A monitor stand's column is a steel channel that the user plugs into the base and pulls down with one M6 thumb screw. We need the block in the channel's lower end that takes this screw.

Datum: the front face of the channel's web, at its middle and lower edge. The channel is 75 mm wide inside, and its lips begin 14 mm in front of the web. The web, 2 mm thick, has 4.5 mm holes at (±20, 11) and (0, 33). The screw comes up 7 mm in front of the web. Tightened, its 9 mm of thread lies between 9 and 18 mm up. While the column is being plugged in, the loose thread stands 9 mm up from the base and must find room. A locating jaw on the base, 14 mm high, stands 13.7 mm in front of the web, and the block is to bear on it. A cable hole starts 58 mm up.

The monitor's moment of 5 N m pulls the screw with about 560 N. Make 100,000 a year.

The block needs a strong thread and a broad, true shape for the jaw, and most of the rest can be hollow. That suits a die casting in A380 aluminium with one tapped hole.

It is 69 mm wide, 44 mm high and 13.5 mm deep, so it clears the jaw by 0.2 mm and the lips by 0.5 mm. A pocket opens to the front and leaves a 3 mm floor on the web and walls of 2.8 to 4.3 mm. Three M4 screws pass web and floor, and their nuts sit in the pocket.

A boss 12.4 mm wide and 21 mm high stands in the pocket for the thumb screw. Its lowest 9 mm is a tapered lead, 7.4 mm at the mouth, in which the loose thread stands. Above it the M6 thread engages over 9 mm, one and a half diameters, with about 3 mm of metal beside it. The pocket's sides have 3 degrees of draft, the outside 1.5. The underside has none: it sits square on the base, and the slide that cores the lead forms it and draws straight down from it. The three M4 holes are drawn straight too; their core pins must get a slight taper that widens the holes toward the pocket.

CAD program (CadQuery, mm):

```python
"""Foot block."""

from math import radians, tan
import cadquery as cq

SHEET = 2  # thickness of the channel's steel
M4_CLEAR = 4.5
SPINE_D = 18
SPINE_Y = -27
WEB_Y, RAIL_Y = SPINE_Y + SHEET, SPINE_Y + SPINE_D / 2
FOOT_W, FOOT_H, FOOT_D, FOOT_WALL, FOOT_BOSS, FOOT_LEAD, FOOT_LEAD_D = 69, 44, 13.5, 3, 21, 9, 7.4
FOOT_SCREWS = [(-20, 11), (20, 11), (0, 33)]


def foot_casting():
    outline = cq.Sketch().rect(FOOT_W, FOOT_H + 10).vertices().fillet(5)
    block = (
        cq.Workplane("XY", origin=(0, FOOT_H / 2 - 5, 0))
        .placeSketch(outline)
        .extrude(FOOT_D, taper=1.5)
    )
    behind = cq.Workplane("XY").box(2 * FOOT_W, 2 * FOOT_H, 4 * FOOT_D).translate((0, -FOOT_H, 0))

    floor = (
        cq.Sketch()
        .push([(0, FOOT_H / 2 + 0.3)])
        .rect(FOOT_W - 2 * FOOT_WALL - 2, FOOT_H - 2 * FOOT_WALL - 2)
        .reset()
        .rect(12.4, 2 * FOOT_BOSS, mode="s")
        .reset()
        .vertices()
        .fillet(2)
    )
    pocket = (
        cq.Workplane("XY", origin=(0, 0, FOOT_WALL))
        .placeSketch(floor)
        .extrude(FOOT_D - FOOT_WALL, taper=-3)
        .faces("<Z")
        .edges()
        .fillet(1)
    )
    screws = cq.Workplane("XY").pushPoints(FOOT_SCREWS).circle(M4_CLEAR / 2).extrude(FOOT_D)
    return block.cut(behind).cut(pocket).cut(screws)


lead_r = FOOT_LEAD_D / 2
bore = (
    cq.Workplane("XY", origin=(0, 0, RAIL_Y - WEB_Y))
    .moveTo(0, 0)
    .lineTo(lead_r, 0)
    .lineTo(lead_r - FOOT_LEAD * tan(radians(2.5)), FOOT_LEAD)  # room for the loose screw as the column plugs in
    .lineTo(3, FOOT_LEAD)
    .lineTo(3, FOOT_BOSS + 1)  # M6
    .lineTo(0, FOOT_BOSS + 1)
    .close()
    .revolve(360, (0, 0, 0), (0, 1, 0))
)

result = foot_casting().cut(bore)
```
